We need the lid of a small drone's arm hinge, 400,000 a year. Datum: pivot axis, top of the arm's root; x outboard, mm.

Below is a hull lug: tip radius 4.3, pointing 29 degrees toward +y, each flank spreading 9 degrees inward. Its rim lies at -0.9 by the pivot, on a 205 radius that is highest at y -19.2. A 2.8 boss rises to +1.2, its last 0.3 tapering to 2.3. A 1.4 screw, head 2.7 x 1.16, enters it from above. The rim has a 1.4 hole at (-3.9, -5.6).

The arm, 4.2 wide with a 3.1 radius root, swings from +22 to -91 degrees and must stay free. A soft 3 x 1.2 O-ring on its root wants about a fifth of squeeze. The root lifts 0.2 in folding, and the ring then pushes up with about 15 N. Two 0.5 wires pass inward to x -7.4. Propellers sweep above +6.

The arm must stay free however hard the screw is driven, so the cap seats on the boss. A 0.5 mm web lies between the boss's top and the screw's head, and a conical seat centres the cap there.

Round the boss is a gland 0.95 mm high and 6 mm across. It squeezes the ring by 0.25 / 1.2 = 21%, and by 38% when the root lifts. The roof beside it clears the arm by 0.3 mm, so 0.1 mm is left at full lift.

A 1.2 mm peg enters the rim's hole and keeps the cap from turning with the screw. The outside continues the lug's outline, and the head sinks into a 3.3 mm counterbore. The inner side is open for the wires.

It is injection moulded in ABS, with walls of about 1.1 mm, but the roof over the gland is about 2 mm thick, to house the screw's head, and may sink a little there. A solid block over the peg would be about 3 mm thick, leave a sink in the top and slow the cooling. So the cap is cored from below on both sides of the peg: a 1.2 mm wall carries the peg, and 1.1 mm is left at the roof and the flank. Where this wall meets the roof, the plastic is about 1.5 mm thick, and a faint line may still show in the top. All hollows open up or down, so the mould pulls straight.

The part in CadQuery (millimetres):

```python
"""Hinge cap A. The brief's datum lies at x 16.7, y 19.2, z 21 here; the axes point the same way."""

from math import cos, radians, sin, sqrt, tan
import cadquery as cq

WALL = 0.9
CAP_WALL = 1.1
DRAFT = 1
CORE_DRAFT = 0.55
GAP = 0.1
LEAD_IN = 0.3
FAR = 80  # runs past the whole product
PIVOT_X, PIVOT_Y = 16.7, 19.2
ARM_OPEN, ARM_FOLD = 22, 113  # from abeam toward the nearer end; travel from open to folded
SEAM_Z, SEAM_R = 21, 205  # the rim is an arc, highest amidships
LUG_R, LUG_ANGLE, LUG_FLARE, LUG_REACH = 4.3, 29, 9, 13
CAP_Z, CAP_SLOPE, CAP_EDGE_R, CAP_INNER_X = 23.9, 2.5, 2.9, 9.3
CAP_BORE, CAP_SEAT_Z = 3.3, 22.7  # counterbore for the screw's head
FORK_R, FORK_GAP = 3.25, 0.3  # room for the arm's root; above and below its beam
BOSS_D = 2.8
BOSS_Z = 22.2
THROAT_Y = 15.4
THROAT_X = PIVOT_X - 1.7
PEG_AT, PEG_D, PEG_L = (12.8, 13.6), 1.2, 1.5  # clocks the cap
GLAND_H = 0.95
GLAND_D = 6
ARM_W = 4.2
ARM_SEAM = 19
ARM_Z1 = 21
CLEAR_D = 1.6
BOARD_HALF = 8.7


def slope(degrees):
    return tan(radians(degrees))


def polar(radius, degrees):
    return cq.Vector(radius * cos(radians(degrees)), radius * sin(radians(degrees)))


def seam_z(y):
    return SEAM_Z - SEAM_R + sqrt(SEAM_R**2 - y**2)


def turned(x, y, points):
    """A solid of revolution about the vertical through x, y from its (radius, z) outline."""
    return cq.Workplane("XZ", origin=(x, y, 0)).polyline(points).close().revolve(360, (0, 0, 0), (0, 1, 0))


def beyond(origin, normal):
    """All that lies past a plane, on the side of its normal."""
    return cq.Workplane(cq.Plane(origin, normal=normal)).rect(2 * FAR, 2 * FAR).extrude(FAR)


def core(x0, x1, y0, y1):
    """A rectangular core that closes in upward from the arm's seam."""
    return (
        cq.Workplane(origin=((x0 + x1) / 2, (y0 + y1) / 2, ARM_SEAM))
        .rect(x1 - x0, y1 - y0)
        .extrude(6, taper=CORE_DRAFT)
    )


PIVOT = cq.Vector(PIVOT_X, PIVOT_Y)


def under_seam():
    """All that lies below the hull's rim."""
    return (
        cq.Workplane("YZ")
        .moveTo(FAR, seam_z(FAR))
        .threePointArc((0, SEAM_Z), (-FAR, seam_z(-FAR)))
        .lineTo(-FAR, -FAR)
        .lineTo(FAR, -FAR)
        .close()
        .extrude(FAR, both=True)
    )


def lug_outline(z, grow=0.0):
    """A wedge with a round tip."""
    ends = [polar(LUG_R + grow, LUG_ANGLE + s * (90 - LUG_FLARE)) for s in (-1, 1)]
    roots = [end - polar(LUG_REACH, LUG_ANGLE - s * LUG_FLARE) for s, end in zip((-1, 1), ends)]
    return (
        cq.Workplane(origin=(PIVOT_X, PIVOT_Y, z))
        .moveTo(ends[0].x, ends[0].y)
        .threePointArc(polar(LUG_R + grow, LUG_ANGLE), ends[1])
        .lineTo(roots[1].x, roots[1].y)
        .lineTo(roots[0].x, roots[0].y)
        .close()
    )


def cap_body(grow=0.0):
    lean = polar(sin(radians(CAP_SLOPE)), LUG_ANGLE) + cq.Vector(0, 0, cos(radians(CAP_SLOPE)))
    return (
        lug_outline(ARM_SEAM, grow)
        .extrude(8, taper=CORE_DRAFT)
        .cut(beyond((PIVOT_X, PIVOT_Y, CAP_Z + grow), lean))
        .faces(">Z")
        .edges()
        .filter(lambda e: e.Center().x > CAP_INNER_X)
        .fillet(CAP_EDGE_R + grow)
        .cut(beyond((CAP_INNER_X - abs(grow), 0, SEAM_Z), (-1, 0, slope(DRAFT))))
    )


def fork_room(roof):
    """What the arm sweeps: its two straight sides are the open stop and the folded stop."""
    middle = ARM_OPEN - ARM_FOLD / 2
    apex = PIVOT - polar(ARM_W / 2 / sin(radians(ARM_FOLD / 2)), middle)
    depth = 3
    spread = depth * slope(CORE_DRAFT)  # wider at the foot than at the roof
    sweep = (
        cq.Workplane(origin=(0, 0, roof - depth))
        .polyline([apex, apex + polar(11, ARM_OPEN - ARM_FOLD), apex + polar(14, middle), apex + polar(11, ARM_OPEN)])
        .close()
        .offset2D(spread, "intersection")
        .extrude(depth, taper=CORE_DRAFT)
    )
    root = (
        cq.Workplane(origin=(PIVOT_X, PIVOT_Y, roof - depth))
        .circle(FORK_R + spread)
        .extrude(depth, taper=CORE_DRAFT)
    )
    return sweep.union(root)


def throat():
    """The inside of a lug, from the fork to the hull."""
    return (
        lug_outline(ARM_SEAM, -CAP_WALL - GAP)
        .extrude(6, taper=CORE_DRAFT)
        .intersect(core(BOARD_HALF, THROAT_X, THROAT_Y, THROAT_Y + LUG_REACH))
    )


def cap_room():
    """The hollow under a hinge cap, open toward the hull."""
    left, right = PEG_AT[0] - PEG_D / 2, PEG_AT[0] + PEG_D / 2
    roof = ARM_Z1 + FORK_GAP
    boss = cq.Solid.makeCone(  # boss round the gland
        GLAND_D / 2 + WALL, GLAND_D / 2 + WALL + GAP, 4, pnt=cq.Vector(PIVOT_X, PIVOT_Y, roof)
    )
    return (
        throat()
        .union(core(left - LUG_R, left, 0, PIVOT_Y))  # cored on both sides of the peg, so that only a wall as thick as the peg carries it
        .union(core(right, right + 2 * PEG_D, 0, PIVOT_Y))  # this side opens into the arm's room
        .intersect(cap_body(-CAP_WALL))
        .cut(cq.Workplane(obj=boss))
        .union(fork_room(roof))
    )


def make_hinge_cap_a():
    """Rear left and front right."""
    cap = cap_body().cut(under_seam()).cut(cap_room())

    # gland, conical seat on the boss, and counterbore
    gland, seat = ARM_Z1 + GLAND_H, BOSS_D / 2 - 0.23
    cap = cap.cut(
        turned(PIVOT_X, PIVOT_Y, [
            (0, ARM_Z1), (GLAND_D / 2 + GAP, ARM_Z1), (GLAND_D / 2, gland), (seat + 0.17, gland),
            (seat, BOSS_Z), (CLEAR_D / 2, BOSS_Z), (CLEAR_D / 2, CAP_SEAT_Z),
            (CAP_BORE / 2 - GAP / 2, CAP_SEAT_Z), (CAP_BORE / 2, CAP_Z + 1), (0, CAP_Z + 1),
        ])
    )

    foot = seam_z(PEG_AT[1]) - PEG_L
    return cap.union(
        turned(*PEG_AT, [
            (0, foot), (PEG_D / 2 - 0.2, foot), (PEG_D / 2 - 0.02, foot + LEAD_IN),
            (PEG_D / 2, ARM_Z1), (0, ARM_Z1),
        ])
    )


result = make_hinge_cap_a()
```
